- Carries the right drive wheel of a waiter robot and lets it follow the floor, 5° down and 1° up.
- Datum: the wheel's axle at the gearhead's mounting face; distances outboard, ahead, behind and up, mm.
- Gearhead, inboard: 80 square, centred 15 above the axle, four M5 on a 94 circle, with a 28 pilot on the axle.
- Bearing housing, outboard: four M5 on a 50 circle round the axle, their heads under the gearhead.
- Pivot: 90 ahead, at axle height. An 8 mm shoulder screw, 40 long with an M6 end, through a block 35.3 wide over its bushes and 40 long, centred on the pivot.
- Base plate: its top 25 below the axle, with a bay for arm and gearhead from 46 ahead to 46 behind.
- Spring: 21 across, on a 6 mm bolt 72 behind and 22 outboard, seated 2 above the axle; 42 N.
- Wheel: radius 53, from 34 to 66 outboard.
- Worst load: 600 N up at the wheel's middle, 50 outboard, on a sill.
- 120 a year.

The wheel stands well outside the arm, so a sill twists it: 600 N × 48 mm = 29 N m about the middle of the sheet. I keep the side at least 60 mm deep from axle to pivot, with no notch. In 4 mm steel that gives a shear of 3 × 29,000 / (60 × 4²) = 90 MPa. The bends will see more and need a load test.

One cheek on the pivot would let the arm rock. The sheet therefore runs on round the front of the block and back as a fork, 36 mm between its cheeks, and the screw is held at both ends. The inner hole is 6.2 mm for the thread, the outer one 8.1 mm for the shoulder.

The tail is bent outboard into a 28 mm wide seat for the spring, starting about 5 mm behind the tyre. Its 10 mm hole lets the arm tilt round the fixed bolt. The housing screws are countersunk flush so that the gearhead lies flat. Everything comes from one laser-cut blank, with no welds.

CAD program (build123d, mm):

```python
"""Right swing arm. Origin: on the floor, midway between the drive wheels; the brief's datum is at (-165, 0, 53)."""

import functools
import math
from build123d import *

SIDES = (1, -1)  # the robot's left (+x), then its right; it faces -y
FAR = 2000
SLIP = 0.2
CLEAR = {3: 3.4, 4: 4.5, 5: 5.5, 6: 6.6, 8: 9}
SINK_D = 11.6
THICK = 4
BEND_R = {2: 2, 3: 4, 4: 4}  # inside radius by thickness
WHEEL_D = 106
AXLE_Z, MOTOR_X = WHEEL_D / 2, 165
GEARHEAD_OFFSET = 15
GEARHEAD_PCD = 94
BEARING_D = 28
HOUSING_PCD = 50
PIVOT_Y = -90
PIVOT_D = 8
PIVOT_L = 40
FORK_Y, FORK_Z = (-116, -78), (38, 98)  # the middle of its bridge and the end of its outer cheek; its lower and upper edge
SWING_SIDE = [(PIVOT_Y, FORK_Z[0]), (-41, FORK_Z[0]), (-41, 25), (41, 25), (41, 63), (86, 63), (86, 80), (45, 109), (-45, 109), (PIVOT_Y, FORK_Z[1])]
SPRING_AT, SEAT_W, SEAT_X, SEAT_HOLE = (187, 72), 28, 200, 10  # the spring's bolt, and the seat on the arm's tail through which it passes


def bent(points, t):
    """The section of a bent sheet whose middle runs through the points."""
    with BuildSketch() as sketch:
        with BuildLine():
            FilletPolyline(*points, radius=BEND_R[t] + t / 2)
        trace(line_width=t)
    return sketch.sketch


def four(x, y):
    return [(sx * x, sy * y) for sx in SIDES for sy in SIDES]


def axle_at(side):
    """The gearhead's face on the axle; z points out and y up."""
    return Plane((side * MOTOR_X, 0, AXLE_Z), (0, side, 0), (side, 0, 0)).location


def on_circle(pcd, y=0):
    return [(u, y + v) for u, v in four(pcd / math.sqrt(8), pcd / math.sqrt(8))]


def housing_screws(side):
    """On the arm's inner face, where the gearhead covers them."""
    return [axle_at(side) * Pos(x, y) * Rot(180, 0, 0) for x, y in on_circle(HOUSING_PCD)]


@functools.cache
def make_left_swing_arm():
    cheek, outer, tail = MOTOR_X + THICK / 2, MOTOR_X + PIVOT_L + THICK / 2, SWING_SIDE[5]
    with BuildPart() as arm:
        with BuildSketch(Plane.YZ.offset(MOTOR_X)) as side:
            Polygon(*SWING_SIDE, align=None)
            fillet([v for v in side.vertices() if math.dist((v.X, v.Y), tail) > 1 and v.X > PIVOT_Y + 1], THICK)
        extrude(amount=THICK)
        extrude(Plane.XY.offset(FORK_Z[0]) * bent([(cheek, PIVOT_Y), (cheek, FORK_Y[0]), (outer, FORK_Y[0]), (outer, FORK_Y[1])], THICK), FORK_Z[1] - FORK_Z[0], dir=(0, 0, 1))
        extrude(Plane.XZ.offset(-SPRING_AT[1]) * bent([(cheek, tail[1]), (cheek, AXLE_Z), (SEAT_X, AXLE_Z)], THICK), SEAT_W / 2, both=True)
        with Locations(SPRING_AT):
            Hole(SEAT_HOLE / 2, FAR)
        with BuildSketch(Plane(axle_at(1))):
            Circle(BEARING_D / 2 + SLIP)
            for d, places in ((CLEAR[5], on_circle(GEARHEAD_PCD, GEARHEAD_OFFSET)), (6.2, [(PIVOT_Y, 0)])):
                with Locations(*places):
                    Circle(d / 2)
        extrude(amount=THICK, mode=Mode.SUBTRACT)
        with Locations(*housing_screws(1)):
            CounterSinkHole(CLEAR[5] / 2, SINK_D / 2, THICK, 90)
        with Locations(axle_at(1) * Pos(PIVOT_Y, 0, PIVOT_L)):
            Cylinder((PIVOT_D + 0.1) / 2, 2 * THICK, mode=Mode.SUBTRACT)
    return arm.part


with BuildPart() as arm:
    add(mirror(make_left_swing_arm(), Plane.YZ, mode=Mode.PRIVATE))

result = arm.part
```
